We need the piece that ties one levelling foot of a travelling coating machine to a concrete floor. Six go under each machine, 480 a year.

Take the foot's vertical axis as datum, with x pointing away from the machine. The foot above covers x = -127 to 23 and y = ±65, with its underside 32 mm above the floor. An M12 stud on the datum axis ties it down, and two M12 jack screws press down at x = 0, y = ±45. The floor takes M12 anchors, which must be reachable from above beside the foot. Stay within x = 100.

When the machine runs into its end stop, the stud pulls upward with up to 5 kN. The floor is swept daily and sometimes damp.

The plate must spread two jack screws, hold a stud and leave its anchors outside the foot. I use 12.7 mm S235, laser-cut to 150 mm square, drilled, tapped and painted black.

It reaches from x = -87 to 63. The two 14 mm anchor holes lie at x = 43, y = ±52, so their centres are 20 mm clear of the foot's edge. The M12 thread on the datum goes right through, which gives the stud about one diameter of thread.

Under 5 kN the plate tips on its outer edge: 5 x 63 / 20 = 15.8 kN, or 7.9 kN an anchor. Bending is greatest along the anchor line: 5,000 x 43 = 215 N m on (150 - 28) x 12.7² / 6 = 3,280 mm³, so 66 MPa. The anchors set the limit, not the plate.

CAD program (FreeCAD, mm):

```python
"""Floor plate."""

import FreeCAD as App
import Part
from FreeCAD import Vector

P13 = 12.7
FOOT_W = 150
FOOT_OUT = 63
ANCHORS = [(43, -52), (43, 52)]


def drill(shape, places, d, depth):
    holes = [Part.makeCylinder(d / 2, depth, Vector(x, y, P13 - depth)) for x, y in places]
    return shape.cut(holes)


def tap_through(shape, places, m, depth):
    return drill(shape, places, m, depth)


p = Part.makeBox(FOOT_W, FOOT_W, P13, Vector(FOOT_OUT - FOOT_W, -FOOT_W / 2, 0))
p = p.makeFillet(2, [e for e in p.Edges if e.BoundBox.ZLength > P13 / 2])
p = drill(p, ANCHORS, 14, P13)  # for M12 floor anchors
p = tap_through(p, [(0, 0)], 12, P13)

result = p
Part.show(result)
```
